A chiller's tank, as cold as −20 °C, stands on two steel skids over a drain pan in a base at 23 °C. Four of these parts go between skids and pan, one at each bolt. They carry the tank and keep its cold out of the base. 1,600 a year.

- From the top, an M8 x 20 bolt passes the skid's foot (2.28), this part, the pan (1.21) and the deck (3.04), into a nut 6.5 high. The nut's thread must be filled.
- The skid's foot is flat for 30 across its length, from 15 inside the bolt's axis to 15 outside, and ends 15 beyond the axis lengthwise.
- The bolt clamps with about 10 kN (36.6 mm² x 270 MPa).
- Tank, pumps and fluid are estimated at 140 kg. Two diagonal pads may carry it all: 140 x 9.81 / 2 = 690 N.
- Condensate and leaked fluorinated fluid may stand round it for years.

Clamping, not weight, is the main load: 10 kN from the bolt against 690 N from the tank. Rubber or foam would creep under that and let the bolt go slack. Phenolic laminate is hard enough, conducts little heat and does not rust. It comes as sheet, so each pad is simply milled out.

- The height is 6. The bolt has 20 − 2.28 − 1.21 − 3.04 − 6.5 = 7 to spare, so its end just passes the nut. A pad of 8 would leave part of the thread empty.
- At about 0.3 W/mK, a pad passes at most 0.3 x 0.00138 x 43 / 0.006 = 3.0 W. Stainless steel conducts some fifty times better.
- At 40 x 36 the pad supports the whole flat width of the skid's foot and reaches 5 past its end. Over roughly 1,000 mm² of contact the clamping gives about 10 MPa, which is low for this laminate.
- The hole is 9, clear of the M8 bolt.

The part in build123d (millimetres):

```python
"""Skid pad."""

from functools import cache
from build123d import *

X, Y, Z = Vector(1, 0, 0), Vector(0, 1, 0), Vector(0, 0, 1)
CUT, UPRIGHT = Mode.SUBTRACT, (Align.CENTER, Align.CENTER, Align.MIN)
CLEAR = {3: 3.4, 4: 4.5, 5: 5.5, 6: 6.6, 8: 9}
PAD_H = 6
PAD_SIZE, PAD_CORNER = (40, 36), 3


def at(point, way=Z, across=None):
    """A place whose z runs along way and whose x runs along across."""
    way = Vector(way)
    return Plane(Vector(point), across or (Y if abs(way.X) > 0.5 and not way.Y else X if not way.X else Z), way).location


def slab(width, height, zs, centre=(0, 0), corner=0, mode=Mode.ADD):
    """A rectangle about a centre, between two heights."""
    with BuildSketch(Plane.XY.offset(zs[0])) as outline, Locations(centre):
        RectangleRounded(width, height, corner) if corner else Rectangle(width, height)
    extrude(outline.sketch, zs[1] - zs[0], mode=mode)


def rods(d, starts, way, length, mode=Mode.ADD):
    """Cylinders that run from each start along way."""
    with Locations(*(at(start, way) for start in starts)):
        Cylinder(d / 2, length, align=UPRIGHT, mode=mode)


def holes(d, starts, way, depth):
    rods(d, starts, way, depth, CUT)


def pierce(d, places, zs):
    """Holes along z between two heights."""
    holes(d, [(x, y, zs[0]) for x, y in places], Z, zs[1] - zs[0])


@cache
def make_skid_pad():
    with BuildPart() as pad:
        slab(*PAD_SIZE, (0, PAD_H), corner=PAD_CORNER)
        pierce(CLEAR[8], [(0, 0)], (0, PAD_H))
    return pad.part


result = make_skid_pad()
```
